Children will change the battery of this toy quadcopter themselves, so the soft lithium cell needs a hard shell that slides into the aircraft from its tail. A separate lid closes the top for good.

Datum: front face y = 0, underside z = 0, centreline x = 0.
- Cell: up to 15.5 × 37.5 mm and 8 mm thick; it may swell by a tenth in thickness.
- Plug in the front wall: 5 mm wide, 3 mm high, centre at z 8.1, with side grooves 0.85 mm wide for the wall.
- Bay: 17.3 mm wide at its floor, 17.6 mm at z 9.6, and 10.5 mm high.
- The bay's floor ends at y 33.8 in a springy tongue, with a window 6 mm wide from y 29.2 to 32.0. The tongue can give way by 0.85 mm. It must hold the pack in flight, yet let a hand pull it out.
- 100,000 a year.

The shell must survive falls and give a lid of the same plastic something to weld to. Polypropylene is tough and light, and a deep tray moulds in a straight pull.

The plug's grooves suggest a wall of 0.75 mm. Outside the case is 17.2 × 41.5 mm and 9.6 mm high, and its sides taper 0.7 degrees with the bay. Inside it is 15.5 mm wide at the floor. Over the 0.7 mm floor there is 8.9 mm of height, so an 8 mm cell can swell by its tenth. A notch in the front rim takes the plug from above.

A barb under the floor, 5 mm wide and 0.8 mm high, drops into the window. Its front ramp is 30 degrees for an easy push in; the rear one is 55 degrees, steep enough to hold but not to lock. Three low ribs under the tail end, behind the bay's floor, give a thumb some grip. The rear corners are cut off.

The model, in CadQuery:

```python
"""Battery case. The floor is closed: the barb of the detent and the thumb ribs stand under it."""

import math
import cadquery as cq

DRAFT = 1
WALL = 0.9
BELLY = 6.5
TUB_DRAFT = 0.7
STOP_Y = -13.3
CATCH_Y = 18.7
BARB_W, BARB_H, BARB_HOLD, BARB_LEAD_IN, BARB_FLAT = 5, 0.8, 55, 30, 0.4  # the barb under the battery, with its ramps in degrees
CASE_PLAN, CASE_H, CASE_WALL, CASE_FLOOR, CASE_CORNER_R = ((8.6, 0), (8.6, 38.6), (6.2, 41.5)), 9.6, 0.75, 0.7, 1
CASE_AT = (0, STOP_Y, BELLY + WALL)
PLUG_W = 5
PLUG_H = 3


def lean(height, angle=DRAFT):
    return height * math.tan(math.radians(angle))


def both_sides(half):
    """A closed outline from its half at +x."""
    return [*half, *[(-x, y) for x, y in reversed(half) if x]]


def ridge(width, height, front=40, rear=40):
    """A ridge along x that hangs under z = 0, with the angles of its two ramps; the foot of the rear one lies on y = 0."""
    crest = -lean(height, 90 - rear)
    return (
        cq.Workplane("YZ")
        .polyline([(0, 0), (crest - BARB_FLAT - lean(height, 90 - front), 0), (crest - BARB_FLAT, -height), (crest, -height)])
        .close()
        .extrude(width / 2, both=True)
    )


def case_plan(inset=0):
    plan = cq.Workplane("XY").polyline(both_sides(CASE_PLAN)).close()
    if inset:
        plan = plan.offset2D(-inset, "intersection")
    outline = plan.val()
    return outline.fillet2D(max(CASE_CORNER_R - inset, 0.3), outline.Vertices())


def case_solid(inset=0, floor=0):
    rim = case_plan(inset)
    foot = rim.offset2D(-lean(CASE_H - floor, TUB_DRAFT), "intersection")[0]
    sections = [rim.translate(cq.Vector(0, 0, CASE_H)), foot.translate(cq.Vector(0, 0, floor))]
    return cq.Workplane(obj=cq.Solid.makeLoft(sections, True))


case = case_solid().faces("<Z").edges().chamfer(0.3)
for k in (0, 1, 2):  # behind the end of the belly
    case = case.union(ridge(8, 0.35).translate((0, CASE_PLAN[2][1] - 0.6 - k * 1.6, 0)))
case = case.union(ridge(BARB_W, BARB_H, BARB_LEAD_IN, BARB_HOLD).translate((0, CATCH_Y - 0.05 - CASE_AT[1], 0)))
case = case.cut(case_solid(CASE_WALL, CASE_FLOOR))
# notch for the plug
case = case.cut(
    cq.Workplane("XY", origin=(0, 0, CASE_H - PLUG_H)).box(PLUG_W + 0.1, 2, PLUG_H, centered=(True, True, False))
)

result = case
```
